Please design the upright of a small laboratory stand. Heights are from the top of the boss on the stand's base, where the upright seats.

The boss is 14.6 mm across at the top, with an M10 × 1.5 thread 22 deep. A holder 57 tall slides on the upright in a 13 mm bore and is clamped by a brass-tipped screw, at about 830 N, anywhere along it. The holder must still be fully on the upright with its top at 345. Laboratories also fit their own clamps for 12.7 mm rod.

The holder and what it carries weigh 3.2 N, 65 mm to one side. Someone may pull sideways with 2.5 N on the load's top, 91 above the holder's. Sample liquids and ethanol drip on it. It should stay below 400, and we need 1,500 a year.

Drips and ethanol rule out plain steel, and plating would wear where the clamp screw bites, so this is 304 stainless: bright bar, turned at the foot and polished.

The diameter is given by the clamps, 12.7, which leaves 0.3 in the holder's bore for sliding. Above the shoulder it is 363 long, 18 more than the holder needs.

The foot is M10, 20 long in the 22 deep thread, so the shoulder seats on the boss before the thread bottoms. A relief, Ø7.7 × 3, lets the thread run out and the shoulder sit flat. It is the weakest section: with the holder at the rod's end, 2.5 N × (363 + 91) + 3.2 N × 65 = 1,340 N mm, over 44.8 mm³, is 30 MPa, far below yield. The same pull moves the rod by about 0.2 mm at the clamp.

A 0.5 chamfer at the top leads the holder on.

The model, in OpenSCAD:

```openscad
// Rod. Its shoulder lies at z = 0.

$fn = 96;

BASE_H = 19;
ROD_D = 12.7;
ROD_TOP = 392;
COLLAR_H = 10;
ROD_THREAD = 10;
ROD_THREAD_L = 20;
ROD_RELIEF_D = 7.7;
ROD_RELIEF_L = 3;
THREAD_CHAMFER = 1;
TOP_CHAMFER = 0.5;

ROD_Z = BASE_H + COLLAR_H;

// A solid of revolution about z, from [diameter, z] corners.
module turned(points) {
    rotate_extrude()
        polygon([for (p = points) [p[0] / 2, p[1]]]);
}

turned([
    [0, -ROD_THREAD_L],
    [ROD_THREAD - 2 * THREAD_CHAMFER, -ROD_THREAD_L],
    [ROD_THREAD, -ROD_THREAD_L + THREAD_CHAMFER],
    [ROD_THREAD, -ROD_RELIEF_L],
    [ROD_RELIEF_D, -ROD_RELIEF_L],
    [ROD_RELIEF_D, 0],
    [ROD_D, 0],
    [ROD_D, ROD_TOP - ROD_Z - TOP_CHAMFER],
    [ROD_D - 2 * TOP_CHAMFER, ROD_TOP - ROD_Z],
    [0, ROD_TOP - ROD_Z]
]);
```
